An industrial mains plug, 32 A and 230 V, needs the part that enters the socket. From the foot of its shroud, z forward, IEC 60309-2 asks for a shroud 57.3 mm outside, 49.7 inside and 45 long, a key 6 mm wide and 5.9 high at the top, a lug opposite it that reaches 34.5 mm from the axis for the socket's lid, and pins on a 25 mm circle: earth, 8 mm, at the top, and two of 6 mm at 120° to it. The pins come from behind with 12.5 mm collars that seat at z −8, under a retainer at z −10 on one central 2.9 mm screw; a hollow body with 30 mm outer radius screws on from behind up to z −2 and is locked by a 2.2 mm screw that enters radially at z −15.2. It must survive 1.5 m drops outdoors; 20,000 a year.

This is the part that hits the ground first, so I use flame-retardant nylon without glass, which is tougher than a filled grade. The shroud's wall is 3.8 mm. Two jaws form the outside with key, lug and thread, while the cavity shapes the inside of the shroud.

The floor is 3 mm thick. Three 12.5 mm bosses run back from it to z −8 and support the pins' collars; a thinner one in the middle takes the retainer's screw.

Behind a 2 mm flange I mould an M54 × 2 thread, 11 mm long, for the body. A moulded thread never comes tight at a known angle, so the skirt behind it has 24 notches, 3.6 mm wide. Wherever the body stops, the lock screw finds a notch within 6°, and the plug can't be opened by hand. The key is cored from outside to avoid a sink mark.

The part in CadQuery (millimetres):

```python
"""Plug front."""

from math import cos, radians, sin
import cadquery as cq

DRAFT = 1
PILOT_D = 2.3
BOSS_D = 6
PILOT_DEEP = 8.5
SHROUD_D, SHROUD_BORE, SHROUD_L, KEY_W, KEY_H, PIN_CIRCLE = 57.3, 49.7, 45, 6, 5.9, 25
LUG_W, LUG_R = 14, 34.5  # for the catch on the socket's lid, opposite the key
POLES = {"PE": 90, "L": 210, "N": 330}
PLUG_PINS = {net: (PIN_CIRCLE / 2 * cos(radians(a)), PIN_CIRCLE / 2 * sin(radians(a))) for net, a in POLES.items()}
PLUG_PIN_D = 6
PLUG_EARTH_D = 8
SEAT_Z = -8
CARRIER_Z = -10
STUD_D = 12.5
BODY_M = 54
BODY_Z = -2
THREAD_Z = -13
NOTCHES = 24
SKIRT_Z = -17
CENTRE = [(0, 0)]


def rounds(places, d, z0, z1, taper=0):
    """Posts or holes, d across at z0, that narrow toward z1."""
    return cq.Workplane("XY", origin=(0, 0, z0)).pushPoints(places).circle(d / 2).extrude(z1 - z0, taper=taper)


def pilots(places, z0, z1, d=PILOT_D):
    """Holes for tapping screws."""
    return rounds(places, d + 0.1, z0, z1, 0.6)


def turned(*profile):
    """A profile of (radius, z) revolved about Z."""
    return cq.Workplane("XZ").polyline(profile).close().revolve(360, (0, 0, 0), (0, 1, 0))


def plug_key():  # round-topped, with a ramp in front
    outer, top = SHROUD_D / 2, SHROUD_L - 1
    key = (
        cq.Workplane("ZX", origin=(0, outer - 1, 0))
        .center(top - 6, 0)
        .rect(12, KEY_W)
        .extrude(KEY_H + 1, taper=0.5)
        .faces(">Y")
        .edges("|Z")
        .fillet(KEY_W / 2 - 0.1)
    )
    ramp = turned((outer + KEY_H - 3, top), (outer + KEY_H + 1, top), (outer + KEY_H + 1, top - 4))
    pocket = (
        cq.Workplane("XZ", origin=(0, outer + KEY_H, 0))
        .center(0, top - 7.2)
        .rect(KEY_W - 4, 6)
        .extrude(KEY_H, taper=DRAFT)
    )
    return key.cut(ramp).cut(pocket)


outer, inner, lean, floor, root = SHROUD_D / 2, SHROUD_BORE / 2, 0.2, -3, BODY_M / 2 - 2.6
part = turned(
    (0, 0), (inner - lean, 0), (inner + lean, SHROUD_L), (outer - 0.5, SHROUD_L), (outer, SHROUD_L - 0.5),
    (outer, 38), (outer - 0.25, 37.5), (outer - 0.25, 8.5), (outer, 8), (outer, 5), (outer - 0.4, 4.5), (outer, 4), (outer, 0), (31, 0), (31, BODY_Z),
    (BODY_M / 2, BODY_Z), (BODY_M / 2, THREAD_Z), (root + 1.4, THREAD_Z), (root + 1.3, SKIRT_Z), (root - 0.3, SKIRT_Z), (root - 0.5, floor), (0, floor),
)
notches = (  # the lock screw finds a notch within 6 degrees of where the body comes tight
    cq.Workplane("XY", origin=(0, 0, SKIRT_Z))
    .polarArray(root, 0, 360, NOTCHES)
    .rect(4, 3.6)
    .extrude(THREAD_Z - SKIRT_Z - 0.3, taper=DRAFT)
)
lug = (
    cq.Workplane("YZ")
    .polyline([(-outer + 1, 0), (1.3 - LUG_R, 0), (-LUG_R, -1.3), (-LUG_R, BODY_Z), (-outer + 1, BODY_Z)])
    .close()
    .extrude(LUG_W / 2, both=True)
)
part = part.cut(notches).union(plug_key()).union(lug)
part = part.union(rounds(PLUG_PINS.values(), STUD_D, floor, SEAT_Z, DRAFT))
for net, place in PLUG_PINS.items():
    part = part.cut(rounds([place], (PLUG_EARTH_D if net == "PE" else PLUG_PIN_D) + 0.15, 0, SEAT_Z))
part = part.union(rounds(CENTRE, BOSS_D + 0.5, floor, CARRIER_Z, DRAFT))
part = part.cut(pilots(CENTRE, CARRIER_Z, CARRIER_Z + PILOT_DEEP - 0.5))

result = part
```
